Between a robot's wrist and its gripper we need a piece that centres one on the other.

Wrist, face at z = 0: ISO 9409-1-50-4-M6. That is a 31.5 H7 pilot bore, 8.5 deep, four M6 threads on a 50 circle, and a 6 mm dowel on the same circle, standing 8 proud.

Gripper: a round body 72 across with a flat rear face and a 22 mm hole in its middle. Its M6 screws come from inside, stand out 11 behind the rear face, and must engage 7 in the wrist. It has no pilot of its own. A 6.1 mm hole on the same 50 circle, through its 5 mm floor, takes the end of the wrist's dowel.

The gripper carries 25 kg about 0.2 m out, and the wrist can twist it with 120 N m. Tools are changed now and then, outdoors. Make it for 80 a year.

The gripper has nothing to centre it, so this ring holds it from outside and plugs into the wrist from the other side. Both fits are round and concentric: a turned piece, with five holes added on the mill.

Thickness comes from the screws: 11 mm standing out less 7 in the thread leaves 4. A spigot of 31.46 reaches 3 mm into the wrist's pilot. On the gripper's side a rim 1.5 high, bored to 72.04, surrounds the body; with 4 mm of wall it makes the ring 80 across.

Torque goes through the clamped faces. Four M6 at about 9 kN, on a 25 mm radius at a friction of 0.15, hold 135 N m against 120. The dowel passes a 6.1 mm hole, sets the angle and backs the friction up.

7075 resists dents on the rims each time a tool is swapped. The 22 mm bore matches the gripper's.

The model, in CadQuery:

```python
"""Coupling ring. The bright ring between flange and hand; it pilots both."""

import cadquery as cq

CLEAR = {2.5: 2.9, 3: 3.4, 4: 4.5, 5: 5.5, 6: 6.6, 8: 9, 10: 11, 12: 13.5}  # ISO 273 medium
LEAD_IN = 0.5
SLIP = 0.04

TOOL_D = 80
TOOL_RING = 4
TOOL_CIRCLE, TOOL_PILOT = 50, 31.5  # ISO 9409-1-50-4-M6
HAND_D = 72

seat = cq.Workplane("XY", origin=(0, 0, TOOL_RING))

pilot = (
    cq.Workplane("XY")
    .circle((TOOL_PILOT - SLIP) / 2)
    .extrude(-3)
    .faces("<Z")
    .edges()
    .chamfer(0.3)
)

ring = (
    cq.Workplane("XY")
    .circle(TOOL_D / 2)
    .extrude(TOOL_RING + 1.5)
    .edges("%CIRCLE")
    .chamfer(LEAD_IN)
    .cut(seat.circle((HAND_D + SLIP) / 2).extrude(1.5))
    .union(pilot)
)

result = (
    ring.copyWorkplane(seat)
    .hole(22)
    .polarArray(TOOL_CIRCLE / 2, 45, 360, 4)
    .hole(CLEAR[6])
    .pushPoints([(TOOL_CIRCLE / 2, 0)])
    .hole(6.1)
)
```
